The rear plate of a pressure gauge's movement holds two pivots and two pillars, and ties them to the gauge's socket. Datum: pinion axis, x right, y up, in mm.

- Pinion pivot 1.96 dia at (0, 0); sector arbor pivot 1.96 dia at (22.36, -15.66). Gear module is 0.3, so this distance matters.
- Pillar tenons 2.96 dia, riveted, at (-6.39, 10.58) and (17, -23.5). They have 5 mm shoulders.
- Socket seat: 22 wide, from y -8 to -41. It has M4 threads at (±6, -34.5) and locating holes 3.0 dia, 2 deep, at (±7, -21).
- Stay within 45 mm of (-10, 0), where the pressure tube runs.

The arbor pivot carries about 2.5 N in an overload, otherwise far less. The movement must come off and go back in the same place. Dry, -40 to +60 °C. 20,000 a year.

Everything here is holes in the right place, so I blank it from 1.6 mm brass C260 strip. At 20,000 a year a die pays. The bearing and pillar holes are then reamed together in one jig, which fixes the gear centres at 27.3 mm.

The pivots run directly in the brass, in 2.0 mm holes with 0.04 mm play. At 2.5 N over 1.96 x 1.6 mm the pressure is only 0.8 MPa, so no bushes are needed.

The outline is the polygon through pillars, arbor and screws, grown by 6 mm all round. It stays inside the 45 mm circle.

Two pegs, 2.9 mm across and 0.9 mm high, are half-sheared out of the plate in the die. They locate it in the socket without loose dowels, so the 4.5 mm screw holes can be loose. An 11 mm hole lies between pinion and screws.

The model, in OpenSCAD:

```openscad
// Base plate.

$fn = 96;

function polar(radius, angle) = radius * [cos(angle), sin(angle)];
function turned(v, angle) = [
    v.x * cos(angle) - v.y * sin(angle),
    v.x * sin(angle) + v.y * cos(angle)
];

MOUNT_X = 6;
MOUNT_Y = -34.5;
MOUNT_HOLE = 4.5;
PEG_X = 7;
PEG_Y = -21;
PEG_D = 2.9;
PEG_H = 0.9;
MOUNTS = [for (x = [-MOUNT_X, MOUNT_X]) [x, MOUNT_Y]];
PEGS = [for (x = [-PEG_X, PEG_X]) [x, PEG_Y]];
MODULE = 0.3;
PINION_TEETH = 14;
SECTOR_TEETH = 168;
TRAIN_ANGLE = -35;
ARBOR_AT = polar(MODULE * (PINION_TEETH + SECTOR_TEETH) / 2, TRAIN_ANGLE);
PLATE_T = 1.6;
PLATE_MARGIN = 6;
SIGHT_D = 11;
SIGHT_AT = [2, -11];
PIVOT_D = 2;
SPRING_T = 0.1;
SPRING_SEAT_D = 4.2;
SPRING_PITCH = 1;
SPRING_HALF_TURNS = 15;
SPRING_LEG = 5;
SPRING_RADII = [for (i = [0 : SPRING_HALF_TURNS - 1]) (SPRING_SEAT_D + SPRING_T + i * SPRING_PITCH) / 2];
PILLARS = [
    turned([-SPRING_RADII[SPRING_HALF_TURNS - 1] - SPRING_RADII[0], SPRING_LEG], TRAIN_ANGLE),
    [17, -23.5]
];
TENON_HOLE = 3;
eps = 0.01;

module hole(d) {
    translate([0, 0, -eps])
        cylinder(d = d, h = PLATE_T + 2 * eps);
}

module plate(feet, pinion_hole) {
    difference() {
        linear_extrude(PLATE_T)
            offset(r = PLATE_MARGIN)
                polygon(concat([PILLARS[0]], feet, [PILLARS[1], ARBOR_AT]));
        hole(pinion_hole);
        translate(ARBOR_AT) hole(PIVOT_D);
        for (p = PILLARS) translate(p) hole(TENON_HOLE);
        translate(SIGHT_AT) hole(SIGHT_D);
    }
}

module base() {
    difference() {
        union() {
            plate(MOUNTS, PIVOT_D);
            for (p = PEGS)
                translate([p.x, p.y, -PEG_H])
                    cylinder(d = PEG_D, h = PEG_H + eps);
        }
        for (p = MOUNTS) translate(p) hole(MOUNT_HOLE);
        for (p = PEGS)
            translate([p.x, p.y, PLATE_T - PEG_H])
                cylinder(d = PEG_D, h = PEG_H + eps);
    }
}

base();
```
